A delivery robot's tail needs an outer panel that also lets a hand get under the cargo lid's rear edge, to lift it with up to 45 N in the workshop, against the actuator's brake. Datum: the ground midway between the wheels, x to the rear. The body surface reaches x = 360 at 350 mm height and 334 at 678 mm, straight between, in a superellipse plan of power 4.5 with half widths of 233 and 221, whose front ends lie at x = -388 and -300. Seams 1.6 mm wide lie 166 mm either side of the midplane. The lid's skirt begins at 680 mm, its outside at x = 338. Inside, an aluminium frame plate at 653 to 659 mm ends at x = 320 within 82 mm of the midplane, and 26 mm wide lugs are bonded 94 mm to either side near the top. Outdoors all year; 150 a year.

A finger needs room below the lid and a way in from behind, so a recess is pressed into the panel's top edge. Its floor lies at x = 326, which leaves 12 mm to the lid's outside. It is 128 mm wide at the floor, enough for four fingers, and reaches about 31 mm down from the edge.

Behind it the 3 mm wall ends at x = 323, still 3 mm short of the frame plate, where a seal can lie. The recess's sides slope at 45° and stay clear of the lugs.

Those slopes also suit the process. The panel is vacuum formed from ASA sheet, which stands weather and needs just one tool for 150 a year. The recess opens outwards and upwards, and the face leans 4.5°, so nothing locks on the tool.

Trimmed edges lie 165.2 mm from the midplane, half a seam from each joint's middle.

The model, in CadQuery:

```python
"""Rear panel."""

import math
import cadquery as cq

WALL = 3
FULLNESS = 4.5
SEAM_Y = 166
SEAM_GAP = 1.6
BAND_Z0 = 350
BAND_Z1 = 678
BAND = [(BAND_Z0, -388, 360, 233), (BAND_Z1, -300, 334, 221)]
RECESS_HALF, RECESS_Z, RECESS_X = 64, 657, 326  # finger recess under the lid's rear edge


def window(length, width, radius):
    return cq.Sketch().rect(length, width).vertices().fillet(radius)


def plan_point(row, angle, full=FULLNESS):
    """A point of a row's outline; angle 0 is the middle of the rear, 90 that of the right side."""
    z, front, rear, half = row
    c, s = math.cos(math.radians(angle)), math.sin(math.radians(angle))
    r = (abs(c) ** full + abs(s) ** full) ** (-1 / full)
    x = (front + rear) / 2 + (rear - front) / 2 * r * c
    return cq.Vector(x, half * r * s, z)


def outline(points):
    """A smooth closed curve through points that begin in the middle of the rear: one spline a side."""
    count = len(points) // 2
    sides = [points[:count + 1], points[count:] + points[:1]]
    edges = []
    for s in sides:
        tangents = [cq.Vector(0, s[1].y - s[0].y, 0), cq.Vector(0, s[-1].y - s[-2].y, 0)]
        edges.append(cq.Edge.makeSpline(s, tangents, parameters=list(range(count + 1)), scale=False))
    return cq.Wire.assembleEdges(edges)


def skin(rows, wall):
    """The smooth body through two rows, or the room that lies one wall inside it."""
    low, high = grid = [[plan_point(row, 9 * k) for k in range(40)] for row in rows]
    curves = []
    for points in grid:
        inside = []
        for k, p in enumerate(points):
            n = (points[(k + 1) % 40] - points[k - 1]).cross(high[k] - low[k]).normalized()
            size = wall / (n.x ** 2 + n.y ** 2)
            inside.append(p - cq.Vector(n.x * size, n.y * size, 0))
        curves.append(outline(inside))
    return cq.Workplane(obj=cq.Solid.makeLoft(curves))


def band_row(z):
    (z0, *low), (z1, *high) = BAND
    return (z, *(a + (b - a) * (z - z0) / (z1 - z0) for a, b in zip(low, high)))


def band(wall):
    return skin([band_row(BAND_Z0 - 40), band_row(BAND_Z1 + 40)], wall)


FAR = 900
BETWEEN = SEAM_Y - SEAM_GAP / 2


def tail(wall):
    """The band with the finger recess pressed into it."""
    floor, mouth = [
        window(2 * (RECESS_HALF + grow), 100 + 2 * grow, 8 + grow)
        for grow in (0.4 * wall, 20 + 0.4 * wall)
    ]
    recess = (
        cq.Workplane("YZ", origin=(RECESS_X - wall, 0, RECESS_Z + 50))
        .placeSketch(floor, mouth.moved(cq.Location(cq.Vector(0, 0, 20))))
        .loft()
    )
    return band(wall).cut(recess)


panel = (
    cq.Workplane("XY", origin=(0, 0, BAND_Z0))
    .box(FAR, 2 * BETWEEN, BAND_Z1 - BAND_Z0, centered=(False, True, False))
)

result = tail(0).intersect(panel).cut(tail(WALL))
```
